On a curtain rod, a robot hangs from C-shaped hangers. This arm joins a sprung slider below the rod to a roller head above it. Datum (mm): the slider's axis, y back, z from the arm's sole.
- Slider: neck 7.2, with two lugs 10.2 across and 4 wide, at z 4.15 to 7.35. The arm goes on from above, locks by a quarter turn and stops there.
- Head: its socket opens at z 54 and ends at 71.3. Its mouth is eased up to z 59.7, so that the arm bears only above that. There it measures 8.7 across, y 31.62 to 35.63, with a groove 2.65 wide forward to y 28.6; from there on it tapers 0.6° a side.
- A cross pin, 1.5 × 12, at y 33.6, z 68.3 keeps the head on.
- The thickest rod, 40, has its centre at y 0, z 46.6.
- The robot's wall stands 8 from the axis on one side.
- Load: 34 N upward on the head at y 0, for good; 20 N along the rod at times.
- 60,000 a year, up to 50 °C.

The load line lies at y 0 and the arm about 33 mm behind it, so it bends with 34 × 33 = 1,120 N mm for as long as the robot hangs. Creep matters more than strength, hence PA6-GF30.

The rod side is in tension, and a rib 3.5 mm wide stands there, making the arm a T. At its foot the rib reaches y 25.3. It slopes back to fit the socket's groove, and stays about 8 mm clear of the thickest rod. The weakest straight section is at z 59.7, where the arm begins to bear in the socket: the full moment still acts there, and the stress is about 43 MPa; creep at 50 °C remains to be tested.

The rib runs out into the foot with a radius of 4. The knee is cored from below to avoid thick plastic, but a 2 mm web carries the rib's line on through it.

A 4 mm floor under the lugs takes the lift, and two posts stop the quarter turn. The foot is 14.4 wide, 0.8 clear of the robot's wall. The pin's hole is 1.7, so the pin carries only the pull. One side of the foot has a slot, 12 × 3.6 mm.

CAD program (FreeCAD, mm):

```python
"""Left hanger arm."""

import FreeCAD as App
import Part
from FreeCAD import Vector
import math

WALL = 2
DRAFT, RIB_DRAFT, PIN_DRAFT = 1, 0.6, 0.5
PLAY = 0.2
SEAM = 0.1
LEAD = 0.4
BLEND = 0.8
HEAD_W = 14.6
HEAD_R = 5
NECK_D = 7.2
KEY_L, KEY_W, KEY_H, KEY_FLOOR = 10.2, 4, 3.2, 4
FOOT_W, FOOT_H, FOOT_Y, KNEE_Z = 14.4, 14.3, (-9.4, 26.5), 19
ARM_Y, ARM_W, ARM_FLARE_Z, ARM_TOP_Z, ARM_RIB_Y, ARM_RIB_W = (31.2, 36), 9.2, 30, 71.3, (25.3, 28.6), 3.5
ARM_RIB_R = 4  # the rib runs out into the foot
KNEE_WEB = 2  # it carries the rib on through the knee's pocket
CORD_SLOT_AT, CORD_SLOT, CORD_SLOT_DEPTH = (10, 9), (12, 3.6), 2.8
VEE_MOUTH_Z = 54
CROSS_PIN_AT = (33.6, 68.3)
CROSS_PIN_D = 1.5
SIDES = (-1, 1)


def span(size, middle=0):
    return middle - size / 2, middle + size / 2


def sided(side, pair):
    return side * pair[0], side * pair[1]


def lean(height):
    return height * math.tan(math.radians(RIB_DRAFT))


def outline(axis, at, *corners):
    """A closed wire across an axis; a corner's third number is its radius."""
    place = {
        "x": lambda u, v: Vector(at, u, v),
        "y": lambda u, v: Vector(u, at, v),
        "z": lambda u, v: Vector(u, v, at),
    }[axis]
    points = [place(*corner[:2]) for corner in corners]
    count = len(points)
    rounds = []
    for i, point in enumerate(points):
        radius = corners[i][2] if len(corners[i]) == 3 else 0
        behind = (points[i - 1] - point).normalize()
        ahead = (points[(i + 1) % count] - point).normalize()
        half = behind.getAngle(ahead) / 2
        reach = radius / math.tan(half)
        middle = (behind + ahead).normalize() * (radius / math.sin(half) - radius)
        rounds.append((point + behind * reach, point + middle, point + ahead * reach))
    edges = []
    for i, (start, middle, end) in enumerate(rounds):
        if len(corners[i]) == 3:
            edges.append(Part.Arc(start, middle, end).toShape())
        edges.append(Part.LineSegment(end, rounds[(i + 1) % count][0]).toShape())
    return Part.Wire(edges)


def pad(axis, start, end, *corners):
    """Extrudes an outline along an axis."""
    way = {"x": Vector(1, 0, 0), "y": Vector(0, 1, 0), "z": Vector(0, 0, 1)}[axis]
    return Part.Face(outline(axis, start, *corners)).extrude(way * (end - start))


def oblong(across, high, start, end, draft=DRAFT, radius=0):
    """An upright block. It has its size at start, and narrows by the draft toward end."""
    (left, right), (low, up) = sorted(across), sorted(high)
    wires = []
    for z in (start, end):
        inset = abs(z - start) * math.tan(math.radians(draft))
        rest = (radius - inset,) if radius else ()
        wires.append(outline(
            "z", z,
            (left + inset, low + inset, *rest),
            (right - inset, low + inset, *rest),
            (right - inset, up - inset, *rest),
            (left + inset, up - inset, *rest),
        ))
    return Part.makeLoft(wires, True, True)


def slot(at, length, width, start, end):
    """A slot along y, extruded along x."""
    y, z = at
    r = width / 2
    left, right = span(length - width, y)
    wire = Part.Wire([
        Part.LineSegment(Vector(start, left, z - r), Vector(start, right, z - r)).toShape(),
        Part.Arc(Vector(start, right, z - r), Vector(start, right + r, z), Vector(start, right, z + r)).toShape(),
        Part.LineSegment(Vector(start, right, z + r), Vector(start, left, z + r)).toShape(),
        Part.Arc(Vector(start, left, z + r), Vector(start, left - r, z), Vector(start, left, z - r)).toShape(),
    ])
    return Part.Face(wire).extrude(Vector(end - start, 0, 0))


def sharp_edges(part):
    def turn(edge):
        middle = edge.valueAt(sum(edge.ParameterRange) / 2)
        faces = [face for face in part.Faces if any(edge.isSame(e) for e in face.Edges)]
        first, second = (face.normalAt(*face.Surface.parameter(middle)) for face in faces)
        return math.degrees(first.getAngle(second))

    return [edge for edge in part.Edges if 30 < turn(edge) < 150]


def keyhole(arm, stop_top):
    """A bore for the slider's neck, with two slots for its lugs; two posts stop these after a quarter turn."""
    edge = KEY_W / 2 + SEAM
    for side in SIDES:
        post = oblong(sided(side, (edge, HEAD_W / 2 - 1)), sided(side, (edge, KEY_L / 2)), KEY_FLOOR, stop_top, RIB_DRAFT)
        arm = arm.fuse(post).removeSplitter()
    radius = (NECK_D + PLAY) / 2
    arm = arm.cut(Part.makeCylinder(radius, stop_top))
    arm = arm.cut(Part.makeCone(radius + LEAD, radius, LEAD))
    return arm.cut(oblong(span(2 * edge), span(KEY_L + 2 * PLAY), 0, KEY_FLOOR, 0, 0.4))


def knee_pocket():
    """It cores the knee out from below, on both sides of a web; its roof runs out through the heel."""
    (front, back), wall_y = ARM_Y, FOOT_Y[1] - 2.5
    pocket = pad("x", *span(FOOT_W), (wall_y, -1), (back + 1, -1), (back, KNEE_Z - 1), (front + 1, KNEE_Z - 1), (front - 1.2, FOOT_H + 0.5), (wall_y + 0.2, FOOT_H - WALL))
    pocket = pocket.common(oblong(span(FOOT_W - 4.4), (0, 2 * back), -1, ARM_FLARE_Z))
    return pocket.cut(oblong(span(KNEE_WEB), (0, 2 * back), -1, ARM_FLARE_Z, -RIB_DRAFT))


def pin_hole(outer):
    """The cross pin slips through it from the arm's outer side; the play leaves it only the pull to carry."""
    radius = (CROSS_PIN_D + PLAY) / 2
    length = ARM_W / 2 + FOOT_W
    wide = radius + length * math.tan(math.radians(PIN_DRAFT))
    return Part.makeCone(radius, wide, length, Vector(-outer * ARM_W / 2, *CROSS_PIN_AT), Vector(outer, 0, 0))


def make_left_arm():
    (front, back), (toe, heel), top = ARM_Y, FOOT_Y, ARM_TOP_Z
    half_widths = [(FOOT_W / 2, 0), (FOOT_W / 2 - lean(KNEE_Z + 2), KNEE_Z + 2, 10), (ARM_W / 2, ARM_FLARE_Z, 10), (ARM_W / 2 - lean(top - ARM_FLARE_Z), top)]
    side_view = [(toe - 1, 0), (heel, 0, 4), (back, KNEE_Z, 3), (back - lean(top - KNEE_Z), top), (front + lean(top - FOOT_H), top), (front, FOOT_H, 7), (toe - 1, FOOT_H)]
    arm = pad("x", *span(2 * FOOT_W), *side_view)
    arm = arm.common(pad("y", 2 * toe, 2 * back, *half_widths, *((-x, *rest) for x, *rest in half_widths[::-1]))).removeSplitter()
    arm = arm.common(oblong(span(FOOT_W), (toe, 2 * back), 0, top, RIB_DRAFT, HEAD_R)).removeSplitter()
    arm = arm.makeFillet(BLEND, [e for e in sharp_edges(arm) if e.CenterOfMass.z < top - SEAM])

    run_out = [(ARM_RIB_Y[0], FOOT_H - SEAM, ARM_RIB_R), (ARM_RIB_Y[0] - ARM_RIB_R, FOOT_H - SEAM), (ARM_RIB_Y[0] - ARM_RIB_R, FOOT_H - 1)]
    rib = [*run_out, (front + 1, FOOT_H - 1), (front + 1, top), (ARM_RIB_Y[1] + lean(top - VEE_MOUTH_Z), top), (ARM_RIB_Y[1], VEE_MOUTH_Z)]
    web = pad("x", *span(FOOT_W), *rib)
    web = web.common(oblong(span(ARM_RIB_W), (0, 2 * back), FOOT_H - 1, top, RIB_DRAFT)).removeSplitter()
    web = web.makeFillet(BLEND, [e for e in web.Edges if e.CenterOfMass.y < front and e.Length > FOOT_H])
    arm = arm.fuse(web).removeSplitter()

    arm = arm.cut(oblong(span(FOOT_W - 3.2), span(-2 * (toe + 1.8)), FOOT_H, KEY_FLOOR, RIB_DRAFT, HEAD_R - 1.7))
    arm = arm.cut(oblong(span(FOOT_W - 3.6), (-toe, heel - 4.3), FOOT_H, WALL, RIB_DRAFT, 1))
    arm = arm.cut(knee_pocket())
    arm = keyhole(arm, KEY_FLOOR + KEY_H + 1)
    arm = arm.cut(slot(CORD_SLOT_AT, *CORD_SLOT, -FOOT_W, CORD_SLOT_DEPTH - FOOT_W / 2)).removeSplitter()
    arm = arm.makeChamfer(LEAD + SEAM, [e for e in arm.Edges if e.BoundBox.ZMin > top - SEAM])
    return arm.cut(pin_hole(-1))


result = make_left_arm()
Part.show(result)
```
